Make the upper half of a hollow quadcopter arm that folds by 118° anticlockwise; x runs from fold axis to motor axis at x = 22 mm, z is from the ground, and 400,000 are needed a year. It closes at z = 23.5 on a lower half that has the same outline there (eye 12.4 mm across, beam 7.6 mm, motor cup 11.2 mm), a barb 4.8 mm wide on the side away from the fold axis, reaching 7.0 mm from the motor's axis with its underside at z = 20.65, and a 2.1 mm gate in the eye's wall at 206°, down to the eye's underside at z = 17.7, through which wires were laid and which must be shut; the motor is 7 mm across, ends at z = 33.3 and needs cooling air, and a 4.1 mm propeller hub turns above z = 34.3. At the fold axis the eye turns in a 12.8 mm pocket in the body, whose flat faces stop the beam, and runs on a 3.5 mm pin in the pocket's cap, under ribs at z = 27.5, where two fixed sprung bumps of 0.5 mm radius, 5.65 mm from the axis at 135° and 315° to the open arm, press down and must draw the arm against its stop at both ends.

The closing force, the motor and the click all meet in this half, and moulded ABS is springy enough for a snap made once.

A loop hangs from the motor sleeve and springs over the barb. It is 8.4 mm wide and 1.25 mm thick, but its bar is hollowed behind to about 0.9 mm, so it catches by 1 mm without having to bend out further. Its corners are strained to an estimated 4%, which the first mouldings must prove.

The eye's top is at z = 27.3, 0.2 mm under the ribs. It has two pairs of notches, 0.4 mm deep with 35° flanks. They lie 122° apart while the arm turns 118°, so at each end a bump still rests on a flank and pulls the arm home.

Four beaded ribs grip the motor's upper end, and four windows above z = 29 let air in. A 1.9 mm tongue fills the gate, so no wire can slip out and be sheared.

The part in CadQuery (millimetres):

```python
"""Upper arm."""

import math
import cadquery as cq

WALL = 0.9  # the least that ABS fills
STOUT_WALL = 1.05  # the beam's walls, and the roof of eye and beam
DRAFT = 1.0  # degrees, on outer faces
FINE_DRAFT = 0.6  # degrees, in bores and on ribs
SHUT_DRAFT = 3  # degrees, on the edges of openings in which the mould's halves shut on each other, and on the beams that stop against them
PLAY = 0.1  # a side, where mouldings run on each other
SEAM = 23.5  # where the halves of body and arms meet
COVE = 0.3  # in the inside corners of floors and roofs
RIB = 0.9  # inner ribs
ARM = 22  # fold axis to rotor axis
FOLD = 118  # degrees; the front pod then lies just off the aircraft's camera lens, and the pods span 72 mm
LUG_R = 7.1
PIN_R = 1.7
DETENT_IN = 5.2
DETENT_OUT = 6.1
DETENT_R = (DETENT_IN + DETENT_OUT) / 2
PEG_AT = 45
BUMP_AT = PEG_AT + 90
BUMP_R = 0.5
BUMP_L = 0.8
BUMP_LIFT = 0.2
NOTCH_DEPTH, NOTCH_FLANK = 0.4, 35
OVERTRAVEL = 2  # degrees: each notch lies beyond its stop, so that the detent pulls the arm home
NOTCHES = (BUMP_AT + OVERTRAVEL, BUMP_AT - FOLD - OVERTRAVEL)  # open, folded
NOTCH_PAD = 1.3  # half the side of the pad that keeps the wall under each notch
ARM_BOTTOM, ARM_TOP, BEAM_HALF, EYE_R = 17.7, 27.3, 3.8, 6.2
POD_R = 5.6
POD_TOP = 34.5
POD_HOLE_R, POD_ROOF = 2.8, 33.5
WINDOW_SILL, WINDOW_ANGLE = 29, 56
BARB_R = 7
LOOP_IN, LOOP_OUT, LOOP_HALF, LOOP_CORNER = POD_R + PLAY, BARB_R - PLAY / 2, 4.2, 1.7  # the legs lie against the cup
LOOP_BOTTOM, LOOP_BAR, LOOP_TOP, LOOP_ROUND = 19, 20.5, 25.4, 0.4
LOOP_OPENING = 50  # degrees round the pod, between the legs
BARB_CATCH = 1  # the bar is hollowed behind to one wall, so that it need spring out no further
RIB_FOOT = 25.9  # of the motor's ribs in the sleeve
LEAD_GATE = 206
GATE_W = 2.1
BEAD_R, BEAD_L, CRUSH = 0.3, 2.5, 0.1  # a crush bead on each rib round the motor's can
MOTOR_D = 7
FAR = 60  # beyond every piece


def lean(height, angle=DRAFT):
    """How far a face with that draft leans over a height."""
    return abs(height) * math.tan(math.radians(angle))


def spun(solid, angle):
    """The solid, turned about z."""
    return solid.rotate((0, 0, 0), (0, 0, 1), angle)


def turned(*profile):
    """A solid of revolution about z, from (radius, height) points."""
    return cq.Workplane("XZ").polyline(profile).close().revolve(360, (0, 0, 0), (0, 1, 0))


def post(radius, z0, z1, angle=FINE_DRAFT):
    """A round post that has its radius at z0 and narrows toward z1."""
    return turned((0, z0), (radius, z0), (radius - lean(z1 - z0, angle), z1), (0, z1))


def tiers(*rows):
    """A faceted solid through level rectangles (z, x0, x1, y0, y1): its front view, cut by its side view."""
    front = [(r[1], r[0]) for r in rows] + [(r[2], r[0]) for r in rows[::-1]]
    side = [(r[3], r[0]) for r in rows] + [(r[4], r[0]) for r in rows[::-1]]
    return (
        cq.Workplane("XZ").polyline(front).close().extrude(FAR, both=True)
        .intersect(cq.Workplane("YZ").polyline(side).close().extrude(FAR, both=True))
    )


def block(x0, x1, y0, y1, z0, z1, angle=DRAFT):
    """A block that has its sizes at z0 and narrows toward z1."""
    less = lean(z1 - z0, angle)
    return tiers((z0, x0, x1, y0, y1), (z1, x0 + less, x1 - less, y0 + less, y1 - less))


def sector(opening, z0, z1, angle=DRAFT):
    """A sector about +x that has its apex on the z axis at z0 and narrows toward z1."""
    flank = (
        cq.Workplane("YZ")
        .polyline([(0, z0), (-lean(z1 - z0, angle), z1), (-FAR, z1), (-FAR, z0)])
        .close()
        .extrude(FAR, both=True)
    )
    flank = spun(flank, opening / 2)
    return flank.intersect(flank.mirror("XZ"))


def coved(room):
    """The room with the edges round its roof rounded."""
    return room.faces(">Z").edges().fillet(COVE)


def at_pod(solid):
    return solid.translate((ARM, 0, 0))


RIB_FACE = MOTOR_D / 2 + PLAY


def crush_bead(foot, way):
    """Stands on a motor rib from foot, upward if way is 1, and ends in a lead-in"""
    return turned(
        (0, foot),
        (BEAD_R, foot),
        (BEAD_R - lean(BEAD_L, FINE_DRAFT), foot + way * BEAD_L),
        (0.05, foot + way * (BEAD_L + 1.2)),
        (0, foot + way * (BEAD_L + 1.2)),
    ).translate((MOTOR_D / 2 - CRUSH + BEAD_R, 0, 0))


def upper_pod():
    return post(POD_R, SEAM, POD_TOP, FINE_DRAFT).faces(">Z").edges().fillet(0.4)


def between_legs(z, draft):
    """The sector between the legs of the loop, from its bar to z, where it is wider; about the rotor axis."""
    apex = -lean(z - LOOP_BAR, draft) / math.sin(math.radians(LOOP_OPENING / 2))
    return sector(LOOP_OPENING, z, LOOP_BAR, draft).translate((apex, 0, 0))


def bar_hollow():
    """Behind the loop's bar, with a lead-in for the barb"""
    face = BARB_R - BARB_CATCH
    return turned(
        (0, LOOP_BAR),
        (face, LOOP_BAR),
        (face + lean(LOOP_BAR - LOOP_BOTTOM, FINE_DRAFT), LOOP_BOTTOM + 0.3),
        (face + PLAY, LOOP_BOTTOM),
        (0, LOOP_BOTTOM),
    ).intersect(between_legs(LOOP_BOTTOM, DRAFT))


def loop():
    """Hangs from the sleeve and catches under the barb; about the rotor axis. Legs and sleeve give together: 19 N spring it over, once, at 2.6% of strain and about 4% in the corners of the legs' roots."""
    outline = [(side * (LOOP_HALF - lean(z - SEAM)), z) for side in (1, -1) for z in (LOOP_BOTTOM, SEAM, LOOP_TOP)[::side]]
    front = (
        cq.Sketch()
        .polygon(outline + outline[:1])
        .vertices("<Y").fillet(LOOP_CORNER)
        .reset()
        .vertices(">Y").fillet(1.5 * LOOP_ROUND)
        .reset()
    )
    under, over = LOOP_BOTTOM - 1, LOOP_TOP + 1
    sleeve = turned(
        (POD_R - 0.4, SEAM),
        (LOOP_IN, SEAM),
        (LOOP_IN + lean(SEAM - under, FINE_DRAFT), under),
        (LOOP_OUT - lean(SEAM - under, FINE_DRAFT), under),
        (LOOP_OUT, SEAM),
        (LOOP_OUT - lean(over - SEAM, FINE_DRAFT), over),
        (POD_R - 0.4, over),
    )

    def is_outer(edge):
        at = edge.positionAt(0.5)
        return math.hypot(at.x, at.y) > LOOP_OUT - PLAY and abs(at.z - SEAM) > PLAY

    return (
        cq.Workplane("YZ").placeSketch(front).extrude(2 * POD_R)
        .intersect(sleeve)
        .edges().filter(is_outer).fillet(LOOP_ROUND)
        .cut(between_legs(LOOP_TOP, SHUT_DRAFT))
        .cut(bar_hollow())
    )


def pod_bore(top):
    """Inside the sleeve; it leans more behind the windows."""
    at_sill = POD_R - WALL - lean(WINDOW_SILL - SEAM, FINE_DRAFT)
    return turned((0, SEAM), (POD_R - WALL, SEAM), (at_sill, WINDOW_SILL), (at_sill - lean(top - WINDOW_SILL, SHUT_DRAFT), top), (0, top))


def pod_windows():
    """Four windows that run out through the top; about the rotor axis."""
    window = sector(WINDOW_ANGLE + 2, POD_TOP, WINDOW_SILL).cut(pod_bore(POD_TOP))
    windows = spun(window, 45)
    for angle in (135, 225, 315):
        windows = windows.union(spun(window, angle))
    return windows


def detent_notch():
    """In the top of the eye, on +x, under the cap; a bump bears on one flank and draws the arm to its stop"""
    slope = math.radians(NOTCH_FLANK)
    apex = BUMP_LIFT + BUMP_R * (1 / math.cos(slope) - 1) + DETENT_R * math.radians(OVERTRAVEL) * math.tan(slope)
    rows = ((NOTCH_DEPTH, BUMP_L / 2 + 0.15), (0, BUMP_L / 2 + 0.2))
    return tiers(*[(ARM_TOP - depth, DETENT_R - reach, LUG_R, (depth - apex) / math.tan(slope), (apex - depth) / math.tan(slope)) for depth, reach in rows])


def gate_tongue():
    """Fills the lower arm's gate flush to the eye's underside, so that no lead can get between eye and pocket; it also keys the two halves"""
    ceiling, inner, half = ARM_TOP - STOUT_WALL, EYE_R - WALL - 0.2, GATE_W / 2 - PLAY
    taper = lean(SEAM - ARM_BOTTOM, SHUT_DRAFT)
    rows = [(ceiling, 0, -0.05), (SEAM, 0.03, 0), (ARM_BOTTOM + 0.3, 0.09, taper), (ARM_BOTTOM, 0.15, taper + 0.15)]
    tongue = tiers(*[(z, inner + thinner, LUG_R, less - half, half - less) for z, thinner, less in rows])
    eye = turned((0, ARM_BOTTOM), (EYE_R - lean(SEAM - ARM_BOTTOM), ARM_BOTTOM), (EYE_R, SEAM), (EYE_R - WALL / 2, ceiling), (0, ceiling))
    return spun(tongue, LEAD_GATE).intersect(eye)


def upper_arm_skin():
    skin = post(EYE_R, SEAM, ARM_TOP, DRAFT).union(block(0, ARM, -BEAM_HALF, BEAM_HALF, SEAM, ARM_TOP, SHUT_DRAFT))
    for angle in NOTCHES:
        for turn in (angle, angle + 180):
            skin = skin.cut(spun(detent_notch(), turn))
    return skin.union(at_pod(upper_pod())).cut(at_pod(pod_windows()))


def upper_motor_rib():
    """Guide for the can"""
    half = lambda z: RIB / 2 + lean(z - RIB_FOOT, FINE_DRAFT)
    rows = ((RIB_FOOT, POD_R - WALL - 0.1), (WINDOW_SILL, RIB_FACE + 0.05), (POD_ROOF, RIB_FACE))
    return tiers(*[(z, x0, POD_R - WALL / 2, -half(z), half(z)) for z, x0 in rows]).union(crush_bead(POD_ROOF, -1))


def make_upper_arm():
    ceiling = ARM_TOP - STOUT_WALL
    arm = (
        upper_arm_skin()
        .cut(upper_channel())
        .cut(turned((0, ceiling), (PIN_R + 0.45, ceiling), (PIN_R + 0.17, ceiling + 0.3), (PIN_R + 0.15, ARM_TOP), (0, ARM_TOP)))  # runs on the cap's pin
        .union(gate_tongue())
        .cut(at_pod(pod_bore(POD_ROOF)))
        .cut(at_pod(post(POD_HOLE_R, POD_ROOF, POD_TOP)))
        .union(at_pod(loop()))
    )
    rib = upper_motor_rib()
    for angle in (0, 90, 180, 270):
        arm = arm.union(at_pod(spun(rib, angle)))
    return arm


def upper_channel():
    """The hollow of eye and beam"""
    ceiling = ARM_TOP - STOUT_WALL
    channel = coved(block(0, ARM, STOUT_WALL - BEAM_HALF, BEAM_HALF - STOUT_WALL, SEAM, ceiling, SHUT_DRAFT))
    channel = channel.union(coved(post(EYE_R - WALL, SEAM, ceiling, DRAFT)))
    pad = block(-NOTCH_PAD, NOTCH_PAD, -NOTCH_PAD, NOTCH_PAD, ceiling, ARM_TOP - NOTCH_DEPTH - WALL, 20).translate((DETENT_R, 0, 0))
    for angle in NOTCHES:
        for turn in (angle, angle + 180):
            channel = channel.cut(spun(pad, turn))
    return channel.cut(at_pod(post(POD_R + lean(ceiling - SEAM), ceiling, SEAM)))


result = make_upper_arm()
```
